Four of these hold an outdoor vehicle charger back against its wall bracket, while a ledge carries the weight; the rated 80 kg pulls the upper pair forward with 146 N. Measured toward the wall from the cabinet's sheet-steel back, and up or down from the top of the bracket's flange, the bracket has a lip between 0.5 and 2.5 mm deep that hangs at least 10 mm down, and in it a slot 10 mm wide, open to 11.8 mm deep and 4 mm down. The cabinet is lifted 16 mm, pushed back and lowered; the bracket's side walls stand 18 mm outboard of the slots' middles, the cabinet's back is flat up to 28 mm above the flange, and the yearly need is 12,000.

The hook has to pass a slot, drop behind a lip and resist a forward pull. At 12,000 a year a small blanking tool pays, so it is blanked from 2 mm DC01 and bent once.

The lip stands only 0.5 mm off the cabinet, so a 2 mm foot does not fit between them. The foot is therefore spot-welded from 3 mm above the flange upward. It reaches 15 mm sideways, inside the 18 mm available, so one shape serves all four places.

The leg stands out 11 mm, 0.8 mm short of the slot's end. Its nose has an upright face 0.2 mm behind the lip and a tapered tip 18 mm down. Lifted by 16 mm, the tip clears the slot's lower end by 2 mm.

The nose starts 4.5 mm out, just past the bend. Its neck there is 6.5 x 2 mm. If one upper hook took the whole pull, it would see 146 × 10 / (2 × 6.5² / 6) = 104 MPa, below the roughly 140 MPa at which DC01 may yield.

The part in CadQuery (millimetres):

```python
"""Hook. y = 0 lies on the chassis' back, z = 0 level with the bracket's flange; the nose drops behind the bracket's lip, and bears on it squarely until it is lifted by 10."""

import cadquery as cq

STOUT = 2
HOOK_FACE = 14
HOOK_TIP = 18

hook = (
    cq.Workplane("XY", origin=(0, 0, 3))
    .moveTo(-15, 0)
    .lineTo(1 - 2 * STOUT, 0)
    .tangentArcPoint((1, 2 * STOUT), relative=False)
    .lineTo(1, 11)
    .lineTo(1 - STOUT, 11)
    .lineTo(1 - STOUT, 2 * STOUT)
    .tangentArcPoint((1 - 2 * STOUT, STOUT), relative=False)
    .lineTo(-15, STOUT)
    .close()
    .extrude(23 - 3)
)

nose = (
    cq.Workplane("YZ")
    .moveTo(4.5, 3)
    .lineTo(11, 3)
    .lineTo(11, 2 - HOOK_TIP)
    .tangentArcPoint((11 - 2, -HOOK_TIP), relative=False)
    .lineTo(6, -HOOK_TIP)
    .lineTo(2.7, -HOOK_FACE)
    .lineTo(2.7, -2)
    .lineTo(4.5, 0)
    .close()
    .extrude(STOUT / 2, both=True)
)

result = hook.union(nose)
```
